- Covers a red 3 mm LED so that a toy robot's eye glows, and looks red when unlit.
- Datum: the eye's axis, and the flat face that the lens stands on.
- That face has a 10.3 mm hole; the LED's tip is 2 mm behind it.
- A black ring is cemented to the face after the lens is in place. Its underside has a recess 17 mm across and 1.2 deep. Above that its bore is 14.3 mm, narrowing to 14.2. The ring's top is 4.8 above the face.
- Fingers touch it, so it must not come out past the ring or stand proud of it.
- 120,000 a year, two per robot.

The ring can hold the lens by itself, so no cement has to touch the clear part. A flange 16.6 mm across and 1.15 thick lies in the ring's 1.2 mm recess, and is more than 1 mm too large in radius to pass the bore.

I mould it in red-tinted polycarbonate, which is clear and tough enough for fingers. The body is 14 mm across, 0.15 mm clear of the ring all round at its closest. The front is domed and ends level with the ring, 4.8 mm up. The back is hollowed to follow it, which leaves 1.5 mm at the crown; a solid plug would sink as it cools.

The flange has a flat 7.6 mm from the axis. The mould's gate goes there, and its stub has 0.9 mm of room before it would meet the recess.

The model, in FreeCAD:

```python
"""Eye lens."""

import math

import FreeCAD as App
import Part
from FreeCAD import Vector

EYE_SEAT_X = 30.2
EYE_TOP_X = 35
LENS_D = 14
LENS_FLAT = 7.6  # from the axis to the flat on its flange, which leaves room for the gate's vestige

r, top = LENS_D / 2, EYE_TOP_X - EYE_SEAT_X


def dome_arc(apex_x, end_x, end_y):
    """An arc centred on the X axis, from its apex on the axis to (end_x, end_y)."""
    sag = apex_x - end_x
    radius = (sag**2 + end_y**2) / (2 * sag)
    half = math.atan2(end_y, radius - sag) / 2
    middle = Vector(apex_x - radius + radius * math.cos(half), radius * math.sin(half), 0)
    return Part.Arc(Vector(apex_x, 0, 0), middle, Vector(end_x, end_y, 0)).toShape()


points = [
    Vector(top - 2.6, r - 1.4, 0),
    Vector(0, r - 1.3, 0),
    Vector(0, r + 1.3, 0),
    Vector(1.15, r + 1.3, 0),
    Vector(1.15, r, 0),
    Vector(top - 1.4, r - 0.05, 0),
]
edges = [Part.LineSegment(a, b).toShape() for a, b in zip(points, points[1:])]
edges.append(dome_arc(top, top - 1.4, r - 0.05))
edges.append(Part.LineSegment(Vector(top, 0, 0), Vector(top - 1.5, 0, 0)).toShape())
edges.append(dome_arc(top - 1.5, top - 2.6, r - 1.4))

profile = Part.Face(Part.Wire(edges))
lens = profile.revolve(Vector(0, 0, 0), Vector(1, 0, 0), 360)
lens = lens.cut(Part.makeBox(top + 2, 4 * r, r, Vector(-1, -2 * r, LENS_FLAT)))

result = lens
Part.show(result)
```
